- Job: cover the electronics of a toy quadcopter, give it a nose and a tail, and hold two lamps that face forward. It carries no flight load but takes knocks.
- Datum: ground level under the aircraft's centre; the nose points half way between two booms.
- Booms: four 3 mm square carbon tubes at 90°, axes at z 29.5. They are the only support, and must pass through the sides.
- Flight board: 35 mm square, with a 14 mm wide tab that reaches 28 mm aft of the centre; underside at z 35.5, with plugs up to z 40 and an aerial wire to about z 43.
- Rotors: discs of 132 mm, centred 108 mm out on the booms. Stay out from under them.
- Lamps: 3 mm round, with a 3.8 mm flange behind.
- The owner lifts it off without tools to reach the plugs.
- As light as possible; 100,000 a year.

With no flight load, mass decides: PVC sheet, 0.4 mm thick, vacuum-formed over a raised tool. The sides lean 4° so the shell releases. Swells for cockpit, lobes and flanks curve the thin sheet, which stiffens it, and the long tail shows which way it flies.

Four keyholes hold it to the booms. Each has a 4.3 mm eye that takes the square tube's corners, above a 2.2 mm throat. The 3 mm tube spreads the throat by 0.4 mm a side and snaps through; below, the slot flares at 25° to find the boom. The keyholes are routed after trimming, because forming can't make them.

The lamps sit in two scoops at the nose. Their back walls look 12° outward and 12° upward, with 3.1 mm holes drilled square to them, so the flange rests flat behind the sheet. The scoops are open at the top and front, so the shell still lifts off its tool.

The model, in build123d:

```python
"""Canopy.

Its origin is in the plane of its rim, 25.5 above the ground at the aircraft's centre; x runs to the tail, and z up from the rim.
CANOPY places it on the aircraft, whose own x lies along a boom, and tips it 1.5 degrees nose-down.
"""

import functools
import math
from bisect import bisect
from itertools import accumulate
from build123d import *

BOOM_Z = 29.5
HEADING = 45  # from +x to the tail
ARMS = [("front right", 180, 1, 97), ("front left", 270, -1, 181), ("rear left", 0, 1, 87), ("rear right", 90, -1, 179)]
RIM_Z = 25.5  # at the centre
NOSE_DOWN = 1.5
SKIN = 0.4
CANOPY_DRAFT = 4
HULL_ROWS = [(-50.5, 0, 3, -3, -0.5, 2), (-49, 0, 6.5, -3, 4, 2.1), (-44.5, 0, 12, -3, 10, 2.2), (-36, 0, 19.5, -3, 16, 2.3),
             (-24, 0, 23.5, -3, 20, 2.3), (-10, 0, 24.5, -3, 21.5, 2.3), (5, 0, 24.5, -3, 21.5, 2.3), (20, 0, 23.5, -3, 20, 2.2),
             (33, 0, 20, -3, 16.5, 2.1), (44, 0, 14.5, -3, 12.5, 2), (54, 0, 9.5, -3, 8.5, 2), (64, 0, 5.5, -3, 5, 2),
             (74, 0, 2.5, -3, 2.5, 2), (80, 0, 1.2, -3, -0.5, 2)]
SKIRT_ROWS = [(-36, 0, 15, -4, 2.5, 5), (-30, 0, 23.5, -4, 4.5, 5), (-23, 0, 27.5, -4, 5.5, 5), (-10, 0, 29, -4, 6, 5), (3, 0, 29.5, -4, 6, 5),
              (14, 0, 28, -4, 5.5, 5), (22, 0, 26, -4, 4.5, 5), (28, 0, 21, -4, 3.5, 5), (32, 0, 15, -4, 2.5, 5)]
LOBE_ROWS = [(-40, 10, 3, -2, 6, 2.6), (-35, 12, 7.5, -2, 14, 2.6), (-24, 13.5, 9.5, -2, 18.5, 2.6), (-10, 13.5, 10.5, -2, 21, 2.6),
             (5, 13.5, 10.5, -2, 20.5, 2.6), (18, 13.5, 10, -2, 19, 2.6), (27, 13, 8, -2, 16, 2.6), (32, 12, 5.5, -2, 11.5, 2.6), (35, 11, 3, -2, 5, 2.6)]
FLANK_ROWS = [(-27, 18, 3, -2.5, 5, 2.6), (-23, 18.5, 6, -2.5, 11, 2.6), (-15, 19.5, 7, -2.5, 15, 2.6), (-3, 20, 7, -2.5, 16.5, 2.6),
              (9, 19.5, 7, -2.5, 16, 2.6), (18, 18.5, 6.5, -2.5, 14.5, 2.6), (24, 17.5, 5.5, -2.5, 12, 2.6), (28, 16, 3, -2.5, 6, 2.6)]
COCKPIT_ROWS = [(-46.5, 0, 2, 3, 6.5, 2.4), (-44.5, 0, 4.5, 5, 12, 2.4), (-38, 0, 7, 9, 17.5, 2.4), (-28, 0, 8, 13, 22, 2.4), (-15, 0, 8, 15.5, 24, 2.4),
                (-3, 0, 6.5, 16.5, 23.5, 2.4), (3, 0, 4.5, 16.5, 22.5, 2.4), (6, 0, 2, 16.5, 20, 2.4)]
LAMP_AT = (-33.5, 14, 6.5)
LAMP_TOE, LAMP_RISE = 12, 12  # the lamps look outward and upward
SCOOP_R = 3.8
SCOOP_FLARE = (6, 40)  # of the inner and the outer wall
LED_D = 3
NOTCH_D = 4.3  # takes the boom's corners
NOTCH_THROAT = (2.2, 2.3)  # width, and its lower end under the boom's axis
NOTCH_FLARE, NOTCH_DROP = 25, 6  # its lead-in, and the depth to which that is cut
NOTCH_REACH = (29, 38)  # from the centre
HULL = Rot(0, 0, HEADING)


def slope(degrees):
    return math.tan(math.radians(degrees))


def eased(rows, count):
    """Rows at even steps, on curves that pass through the given ones and never overshoot them."""
    steps = [math.hypot(b[0] - a[0], max(abs(v - u) for u, v in zip(a[1:3], b[1:3]))) for a, b in zip(rows, rows[1:])]
    rates = [[(v - u) / h for u, v in zip(a, b)] for a, b, h in zip(rows, rows[1:], steps)]
    bends = [rates[0], *([2 * p * q / (p + q) if p * q > 0 else 0 for p, q in zip(a, b)] for a, b in zip(rates, rates[1:])), rates[-1]]
    run, out = [0, *accumulate(steps)], []
    for i in range(count):
        s = i * run[-1] / (count - 1)
        k = min(bisect(run, s), len(steps)) - 1
        t, h = (s - run[k]) / steps[k], steps[k]
        out.append([(1 + 2 * t) * (1 - t) ** 2 * a + t * (1 - t) ** 2 * h * p + t * t * (3 - 2 * t) * b + t * t * (t - 1) * h * q
                    for a, b, p, q in zip(rows[k], rows[k + 1], bends[k], bends[k + 1])])
    return out


def arch(x, y, half, base, crown, fullness):
    """A section across the hull: an arch with drafted sides on a flat base."""
    high = crown - base
    lean = min(slope(CANOPY_DRAFT) * high, half / 2)
    fine = []
    for k in range(201):
        c, rise = math.cos(k * math.pi / 200), math.sin(k * math.pi / 200) ** (2 / fullness) if 0 < k < 200 else 0
        fine.append(Vector(x, y + (half - lean * rise) * math.copysign(abs(c) ** (2 / fullness), c), base + high * rise))
    run = [0, *accumulate((b - a).length for a, b in zip(fine, fine[1:]))]
    spots = [(bisect(run, s := run[-1] * k / 18) - 1, s) for k in range(1, 18)]
    points = [fine[0], *(fine[i] + (fine[i + 1] - fine[i]) * ((s - run[i]) / (run[i + 1] - run[i])) for i, s in spots), fine[-1]]
    ways = [Vector(0, -lean, way * high).normalized() * (run[-1] / 18) for way in (1, -1)]
    return Face(Wire([Edge.make_spline(points, ways, parameters=list(range(19)), scale=False), Edge.make_line(points[-1], points[0])]))


def arches(rows, inset, side=1):
    """The sections of one swell of the canopy, inset under its outer face."""
    rows = eased(rows, 2 * len(rows) + 4)
    out = []
    for k, (x, y, half, base, crown, fullness) in enumerate(rows):
        a, b = rows[max(k - 1, 0)], rows[min(k + 1, len(rows) - 1)]
        across, down = (inset * math.hypot(1, (b[i] - a[i]) / (b[0] - a[0])) for i in (2, 4))
        out.append(arch(x, side * y, half - across, base, crown - down, fullness))
    return out


def lamp_plane(side):
    """On the back wall of a lamp scoop; z is the way that the lamp looks."""
    toe, rise = math.radians(LAMP_TOE), math.radians(LAMP_RISE)
    return Plane((LAMP_AT[0], side * LAMP_AT[1], LAMP_AT[2]), x_dir=(side * math.sin(toe), math.cos(toe), 0),
                 z_dir=(-math.cos(toe) * math.cos(rise), side * math.sin(toe) * math.cos(rise), math.sin(rise)))


def scoop_wall(inset, side):
    """The back wall of a lamp scoop: round under the lamp, and open at the top."""
    r, high = SCOOP_R + inset, 4 * SCOOP_R
    feet = [Vector(way * r, 0).rotate(Axis.Z, way * flare) for way, flare in zip((-side, side), SCOOP_FLARE)]
    heads = [foot + (math.copysign(high * slope(flare), foot.X), -high) for foot, flare in zip(feet, SCOOP_FLARE)]
    with BuildSketch(lamp_plane(side).offset(-inset)) as sketch:
        with BuildLine():
            ThreePointArc(feet[0], (0, r), feet[1])
            Polyline(feet[1], heads[1], heads[0], feet[0])
        make_face()
    return sketch.sketch


@functools.cache
def canopy_form(inset):
    """The canopy as a solid, down past its rim: its outside, or its inside at an inset of one skin."""
    with BuildPart() as form:
        loft(arches(HULL_ROWS, inset))
        loft(arches(SKIRT_ROWS, inset))
        loft(arches(COCKPIT_ROWS, inset))
        for side in (1, -1):
            loft(arches(LOBE_ROWS, inset, side))
            loft(arches(FLANK_ROWS, inset, side))
        for side in (1, -1):
            look = lamp_plane(side).z_dir
            extrude(scoop_wall(inset, side), 5 * SCOOP_R, dir=(look.X, look.Y, 0), mode=Mode.SUBTRACT)
    return form.part


def notch_planes():
    """Outside the canopy, on each boom's axis: z looks outward and y up."""
    return [Plane(CANOPY.inverse() * Rot(0, 0, bearing) * Pos(NOTCH_REACH[1], 0, BOOM_Z) * Plane.YZ.location) for _, bearing, _, _ in ARMS]


def notch_outline():
    """A keyhole round the boom, with a throat that snaps over it and a flared lead-in."""
    half, drop = NOTCH_THROAT[0] / 2, NOTCH_THROAT[1]
    side = [(half, 0), (half, -drop), (half + (NOTCH_DROP - drop) * slope(NOTCH_FLARE), -NOTCH_DROP)]
    with BuildSketch() as outline:
        Circle(NOTCH_D / 2)
        Polygon(*[(-x, y) for x, y in side], *side[::-1], align=None)
    return outline.sketch


CANOPY = HULL * Pos(0, 0, RIM_Z) * Rot(0, -NOSE_DOWN, 0)

with BuildPart() as canopy:
    add(canopy_form(0))
    split(bisect_by=Plane.XY)
    add(canopy_form(SKIN), mode=Mode.SUBTRACT)
    for plane in notch_planes():
        extrude(plane * notch_outline(), NOTCH_REACH[1] - NOTCH_REACH[0], dir=-plane.z_dir, mode=Mode.SUBTRACT)
    with Locations(lamp_plane(1), lamp_plane(-1)):
        Cylinder(LED_D / 2 + 0.05, 3, mode=Mode.SUBTRACT)

result = canopy.part
```
